- Job: mounts a servo motor to its machine and carries the front bearing and a brake. Datum: flange face, distances rearward.
- Machine: spigot 180 x 4 forward, four 14 mm holes on a 215 circle at the corners.
- Housing at 72: 192 square, 240 across corners, recess 184 x 10 to be sealed, M10 threads behind the flange holes.
- Bearing: sealed on both sides, outer ring 90 x 23 from 9, with a 0.2 shim ahead. The shaft is 40; its circlip turns just ahead of the bearing, from 7.25 to 9 and 50 across.
- Retainer seats at 34. Four M6 screws on a 116 circle come from the front; heads 10 x 6 on 1 mm seals, none proud of the flange.
- Brake: 138 across, from 38 rearward.
- Eye bolt M8 on top, 17.5 back, 41 off centre.
- Loads: 2.5 kN radial at the bearing, 80 Nm from the brake.
- Splash, 120 °C. 4,000 a year.

The shield is a deep cup with a bearing hub inside, solid flange corners and open pockets, which suits gravity die casting in A356 with four side slides.

The flange holes and housing screws share one axis. I put a pocket in each corner from 11 to 61 mm. That leaves an 11 mm flange and an 11 mm ear, with 50 mm between them to bring in an M10 x 30 screw from the side. Its key passes through the 14 mm hole.

The hub is 102 mm outside at its face, 6 mm thick round the bearing. Four bosses on it take the M6 screws, each carrying 80 / (4 x 0.058) = 345 N. These bosses are heavy, so the diagonal ribs are 14 mm wide and feed them from the corners while the metal freezes. The straight ribs are 5.

Spigot, joint, bearing seat and a 40.6 mm shaft gap are turned. A groove for a 2 mm O-ring seals the joint.

The model, in CadQuery:

```python
"""Front shield. z runs rearward from the flange face at z = 0; y is up."""

import math
import cadquery as cq

SIDE, CORNERS, EDGE_R = 192, 240, 1.5
FRONT_L = 72
STOCK, DRAFT = 1.2, 1.5  # machining stock, and draft of the casting
PITCH = {3: 0.5, 4: 0.7, 5: 0.8, 6: 1, 8: 1.25, 10: 1.5, 12: 1.75}
TAP_DRILL = {3: 2.5, 4: 3.3, 5: 4.2, 6: 5, 8: 6.8, 10: 8.5, 12: 10.2}
CLEAR = {3: 3.4, 4: 4.5, 5: 5.5, 6: 6.6, 8: 9, 10: 11}
DRILL_POINT = 140
FLANGE_T, SPIGOT_D, SPIGOT_H, SPIGOT_BORE = 11, 180, 4, 168
BOLT_R, BOLT_HOLE = 215 / 2, 14
POCKET_FLOOR, POCKET_END, POCKET_FRONT_R, POCKET_REAR_R = 95, 61, 4, 2.5
CORNER_STEP, CORNER_BAND = 0.4, (2.5, 67.5)  # the corners step in where the slides close
FACING_D, FLANGE_FACED_TO, EAR_FACED_TO = 80, 95.5, 98.5  # the disc cutter that faces the bolt seats
EYE_X = 17.5
EYE_Y = 41
EYE_BOSS_D = 20
EYE_TAP = 15
JOINT_D = 184
JOINT_L = 9
JOINT_BORE = 176
JOINT_PLAY = 0.1
GROOVE_W = 2.7
GROOVE_DEEP = 1.55
JOINT_GROOVE = 3
FRONT_BEARING = (40, 90, 23)
FRONT_BEARING_X = 9
FRONT_WALL, FRONT_HUB_D, BEARING_LEDGE_D, SHAFT_GAP_D = 6, 102, 78, 40.6
FRONT_RIB, FEED_RIB = 5, 14  # the diagonal ribs feed the brake screws' bosses from the flange's corners
SHIM_T = 0.2
LEDGE_X, RETAINER_X = FRONT_BEARING_X - SHIM_T, FRONT_BEARING_X + FRONT_BEARING[2]
RETAINER_PILOT = 2
HUB_FACE = RETAINER_X + RETAINER_PILOT
BRAKE_SCREW_R = 58
BRAKE_SCREW_SEAT = 7
BRAKE_SCREW_SINK = 11
BRAKE_BOSS_D = 15


def polar(r, angle):
    return r * math.cos(math.radians(angle)), r * math.sin(math.radians(angle))


def diagonal(r):
    """Four points on the diagonals, r from the axis."""
    return [polar(r, 45 + 90 * k) for k in range(4)]


def lean(height, angle=DRAFT):
    return height * math.tan(math.radians(angle))


def outline(points):
    """A closed outline through (u, v) or (u, v, corner radius)."""
    corners = [p[:2] for p in points]
    sketch = cq.Sketch().polygon(corners + corners[:1])
    for u, v, radius in (p for p in points if len(p) == 3):
        sketch = sketch.vertices(cq.selectors.NearestToPointSelector((u, v, 0))).fillet(radius).reset()
    return sketch


def turned(points):
    """An outline of (radius, z), revolved about z."""
    return cq.Workplane("XZ").placeSketch(outline(points)).revolve(360, (0, 0, 0), (0, 1, 0))


def cylinders(points, d, z0, z1):
    return cq.Workplane("XY", origin=(0, 0, z0)).pushPoints(points).circle(d / 2).extrude(z1 - z0)


def peg(d, z0, z1, draft=DRAFT):
    """A round boss or cored hole, d across at z0, that narrows toward z1."""
    return turned([(0, z0), (d / 2, z0), (d / 2 - lean(abs(z1 - z0), draft), z1), (0, z1)])


def cored_sink(d, mouth, seat):
    """A cast counterbore, d across at its seat."""
    return turned([(0, mouth), (d / 2 + lean(abs(seat - mouth), 3), mouth), (d / 2, seat, 0.5), (0, seat)])


def drill_tip(d):
    return lean(d / 2, 90 - DRILL_POINT / 2)


def drill_depth(size, thread):
    """Full-diameter depth of the tap drill under a blind thread."""
    return thread + 2 * PITCH[size]


def tapped_hole(size, thread):
    """A blind thread from z = 0 downward."""
    core, deep = TAP_DRILL[size], drill_depth(size, thread)
    return turned([(0, 0), (size / 2, 0), (size / 2, -thread), (core / 2, -thread), (core / 2, -deep), (0, -deep - drill_tip(core))])


def spigot_path(d, length, groove_at):
    """Turned outline of a sealed spigot from its tip to its shoulder, as (radius, distance from the shoulder)."""
    r, root = (d - JOINT_PLAY) / 2, d / 2 - GROOVE_DEEP
    return [(r - 0.8, length), (r, length - 0.8), (r, groove_at + GROOVE_W), (root, groove_at + GROOVE_W), (root, groove_at), (r, groove_at), (r, 0)]


def spigot_blank(d, root, tip):
    """A spigot as cast, with stock, draft and a blend at its root."""
    r, way = d / 2 + STOCK, math.copysign(1, tip - root)
    return turned([(0, root - way), (r + 2, root - way), (r + 2, root), (r + 0.1, root, 1), (r + 0.1 - lean(abs(tip - root)), tip), (0, tip)])


BOLTS = diagonal(BOLT_R)
BRAKE_SCREWS = diagonal(BRAKE_SCREW_R)
FAR = CORNERS / 2 + 5


def top_face(x, y, z):
    """A place on the top of a piece that is built along the axis; its z points out of that face."""
    return cq.Location(cq.Plane(origin=(x, y, z), xDir=(1, 0, 0), normal=(0, 1, 0)))


def front_shield_casting():
    """Gravity die casting; four slides form the sides with their pockets."""
    back, rim = FRONT_L + STOCK, FRONT_L + JOINT_L + STOCK
    inner, hub, seat = JOINT_BORE / 2, FRONT_HUB_D / 2, FRONT_BEARING[1] / 2 - STOCK
    top, ledge = HUB_FACE + STOCK, LEDGE_X + STOCK
    mouth = lean(FAR - CORNERS / 2, 2)
    root = lean(CORNERS / 2 - POCKET_FLOOR, 2)
    pocket = outline([(FAR, FLANGE_T + 0.3 - mouth), (POCKET_FLOOR, FLANGE_T + 0.3 + root, POCKET_FRONT_R),
                      (POCKET_FLOOR, POCKET_END - 0.3 - root, POCKET_REAR_R), (FAR, POCKET_END - 0.3 + mouth)])
    step = outline([(CORNERS / 2 + CORNER_STEP, CORNER_BAND[0] - CORNER_STEP), (CORNERS / 2 - CORNER_STEP, CORNER_BAND[0] + CORNER_STEP),
                    (CORNERS / 2 - CORNER_STEP, CORNER_BAND[1] - CORNER_STEP), (CORNERS / 2 + CORNER_STEP, CORNER_BAND[1] + CORNER_STEP)])

    # a square with its corners cut
    base = cq.Workplane("XY", origin=(0, 0, -STOCK))
    cut_corners = base.rect(CORNERS, CORNERS).extrude(back + STOCK).rotate((0, 0, 0), (0, 0, 1), 45)
    shield = base.rect(SIDE, SIDE).extrude(back + STOCK).intersect(cut_corners).edges("|Z").fillet(EDGE_R)
    for profile in (pocket, step):
        slide = cq.Workplane("XZ").placeSketch(profile).extrude(SIDE / 3, both=True)
        for k in range(4):
            shield = shield.cut(slide.rotate((0, 0, 0), (0, 0, 1), 45 + 90 * k))
    shield = shield.union(peg(EYE_BOSS_D + 2 * lean(18), -18, 0).val().moved(top_face(EYE_Y, SIDE / 2, EYE_X)))

    # centring spigot and joint ring
    shield = (
        shield.union(spigot_blank(SPIGOT_D, -STOCK, -SPIGOT_H - STOCK))
        .cut(turned([(0, -SPIGOT_H - STOCK), (SPIGOT_BORE / 2, -SPIGOT_H - STOCK), (SPIGOT_BORE / 2 - 0.3, 0, 1.5), (0, 0)]))
        .union(spigot_blank(JOINT_D, back, rim))
    )

    # room for the brake, round the bearing hub
    shield = shield.cut(turned([
        (inner, rim), (inner - lean(rim - FRONT_WALL, 1), FRONT_WALL, 3), (hub + lean(top - FRONT_WALL), FRONT_WALL, 3), (hub, top),
        (seat, top), (seat - 0.5, ledge, 1.5), (BEARING_LEDGE_D / 2, ledge), (BEARING_LEDGE_D / 2 - 0.3, FRONT_WALL, 1.5), (0, FRONT_WALL), (0, rim)]))

    # ribs, and bosses for the brake screws
    floor = cq.Workplane("XY", origin=(0, 0, FRONT_WALL - 1))
    for turn, wide in ((0, FRONT_RIB), (45, FEED_RIB)):
        shield = shield.union(
            floor.polarArray((hub + inner) / 2, turn, 360, 4)
            .rect(inner - hub + 6, wide)
            .extrude(HUB_FACE - FRONT_WALL - 4, taper=DRAFT)
        )
    boss_r = BRAKE_BOSS_D / 2 + lean(top)
    boss = (
        floor.moveTo(seat + 2, -boss_r)
        .lineTo(BRAKE_SCREW_R, -boss_r)
        .threePointArc((BRAKE_SCREW_R + boss_r, 0), (BRAKE_SCREW_R, boss_r))
        .lineTo(seat + 2, boss_r)
        .close()
        .extrude(top - FRONT_WALL + 1, taper=DRAFT)
    )
    for k in range(4):
        shield = shield.union(boss.rotate((0, 0, 0), (0, 0, 1), 45 + 90 * k))
    # under the eye bolt's thread
    shield = shield.union(peg(EYE_BOSS_D - 5, FRONT_WALL - 1, EYE_X + 8).translate((EYE_Y, SIDE / 2 - EYE_TAP - 1, 0)))
    sink = cored_sink(BRAKE_SCREW_SINK - 2 * STOCK, 0, BRAKE_SCREW_SEAT - STOCK)
    for x, y in BRAKE_SCREWS:
        shield = shield.cut(sink.translate((x, y, 0)))
    return shield


FRONT_FACE_PATH = [(SPIGOT_D / 2 - 0.8, -SPIGOT_H), (SPIGOT_D / 2, -SPIGOT_H + 0.8), (SPIGOT_D / 2, 0), (FAR, 0)]
FRONT_JOINT_PATH = [(r, FRONT_L + z) for r, z in spigot_path(JOINT_D, JOINT_L, JOINT_GROOVE)] + [(FAR, FRONT_L)]
FRONT_SEAT_PATH = [(FRONT_BEARING[1] / 2 + 0.8, HUB_FACE), (FRONT_BEARING[1] / 2, HUB_FACE - 0.8), (FRONT_BEARING[1] / 2, LEDGE_X), (BEARING_LEDGE_D / 2 - 1, LEDGE_X)]
HUB_FACED_R = BRAKE_SCREW_R + BRAKE_BOSS_D / 2 + 2

rim = FRONT_L + JOINT_L
shield = (
    front_shield_casting()
    # turned: flange face and spigot, joint, bearing seat, shaft gap
    .cut(turned([(SPIGOT_BORE / 2 - 2, -SPIGOT_H - 2), (SPIGOT_BORE / 2 - 2, -SPIGOT_H), *FRONT_FACE_PATH, (FAR, -SPIGOT_H - 2)]))
    .cut(turned([(JOINT_BORE / 2 - 2, rim + 2), (JOINT_BORE / 2 - 2, rim), *FRONT_JOINT_PATH, (FAR, rim + 2)]))
    .cut(turned([(HUB_FACED_R, HUB_FACE + 2), (HUB_FACED_R, HUB_FACE), *FRONT_SEAT_PATH, (FRONT_SEAT_PATH[-1][0], HUB_FACE + 2)]))
    .cut(cylinders([(0, 0)], SHAFT_GAP_D, -2, FRONT_WALL + 1))
    # bolt seats behind the flange, and screw seats on the ears
    .cut(cylinders(diagonal(FLANGE_FACED_TO + FACING_D / 2), FACING_D, FLANGE_T, FLANGE_T + 8))
    .cut(cylinders(diagonal(EAR_FACED_TO + FACING_D / 2), FACING_D, POCKET_END - 8, POCKET_END))
    .cut(cylinders(BOLTS, BOLT_HOLE, -1, FLANGE_T + 1))
    .cut(cylinders(BOLTS, CLEAR[10], POCKET_END - 1, FRONT_L + 1))
    .cut(cylinders(BRAKE_SCREWS, CLEAR[6], 0, HUB_FACE + 1))
    .cut(cylinders(BRAKE_SCREWS, BRAKE_SCREW_SINK, 0, BRAKE_SCREW_SEAT))
    .cut(tapped_hole(8, EYE_TAP).val().moved(top_face(EYE_Y, SIDE / 2, EYE_X)))
)

result = shield
```
